A lamp flashes behind a clear dome on a toy robot's chest. This part sits between them and has to turn a bright dot into an even, decorative glow.

Measured from the flat seat in the chest, on the dome's axis, forward positive:
- The seat lies in a round recess of 38.7 mm and has a 24 mm hole for the light.
- The lamp is 5 mm across; its tip is 2.4 mm behind the seat.
- The dome's rim is held 1.0 to 1.25 mm in front of the seat. Inside the rim there is room 27.2 mm across, up to 2.6 mm in front of the seat.
- Two spring tabs of the dome pass through this plane, left and right. Each is 8 mm wide and fills 15.8 to 17.7 mm from the axis, barb included.
- It must not turn or slip out of place, and needs no fixing of its own.
- Indoor toy, 200,000 a year.

With the lamp only 2.4 mm away, a plain window would show a dot. I mould the part in translucent blue ABS, whose haze scatters the light, and cut V grooves 0.2 mm deep into its front, 2.2 mm apart in two crossing directions. Their faces slope by 13.5° and bend the light by only 7 to 8°, so they draw the diamond grid, but in clear plastic they would not hide the dot. Haze alone doesn't make the glow even, though. This close to the lamp, the lens gets under 2% as much light at the hole's edge, 12 mm out, as in its middle, so the dot only becomes a soft spot: as drawn, the part misses the even glow. In place of the one lamp, four small flat ones that shine wide must sit on the lamp's board, 11 mm behind the seat, evenly round a circle of 20 mm. Then the brightest place in the hole gets less than twice the light of the dimmest. How milky the ABS must be to hide the four dots has still to be settled on samples, with these lamps lit behind them.

The grooved disc is 27 mm across and 1.6 mm thick, so it covers the 24 mm hole and fits inside the dome's rim. A flange of 38.4 mm fills the recess. It is 1 mm thick, the least space under the rim, so the dome traps it without a screw or glue, with at most 0.25 mm of play.

Two windows in the flange, 2.8 × 8.3 mm, let the dome's tabs through with 0.1 mm beyond the barbs. The same tabs stop the lens from turning and keep the diamonds upright. A 0.4 mm flat at the top of the flange gives the gate a place where its stump stays off the recess.

The part in CadQuery (millimetres):

```python
"""Lens. A diffuser with a diamond grid of V grooves. The dome stands on its flange, and the dome's tabs clock it."""

import cadquery as cq

TAB_WIDTH = 8
TAB_THICK = 1.2
BARB = 0.7
DOME_D = 38.4
DOME_TAB_X = 17
GATE_FLAT = 0.4  # at the top of the flange (+y), it keeps the gate's stump off the recess
LENS_D = 27
LENS_THICK = 1.6
LENS_GRID = 2.2
LENS_FLANGE = 1

lens = cq.Workplane("XY").circle(LENS_D / 2).extrude(LENS_THICK)

groove_profile = (
    cq.Sketch()
    .rarray(LENS_GRID, 1, 11, 1)
    .polygon(
        [
            (0, LENS_THICK - 0.2),
            (1, LENS_THICK + 0.04),
            (-1, LENS_THICK + 0.04),
            (0, LENS_THICK - 0.2),
        ]
    )
)
grooves = cq.Workplane("XZ").placeSketch(groove_profile).extrude(LENS_D, both=True)
for angle in (45, 135):
    lens = lens.cut(grooves.rotate((0, 0, 0), (0, 0, 1), angle))

flange = (
    cq.Workplane("XY")
    .circle(DOME_D / 2)
    .rarray(2 * DOME_TAB_X - TAB_THICK, 1, 2, 1)
    .rect(TAB_THICK + 2 * BARB + 0.2, TAB_WIDTH + 0.3)
    .extrude(LENS_FLANGE)
)
gate = (
    cq.Workplane("XY")
    .center(0, DOME_D / 2)
    .rect(DOME_D, 2 * GATE_FLAT)
    .extrude(LENS_FLANGE)
)

result = lens.union(flange.cut(gate))
```
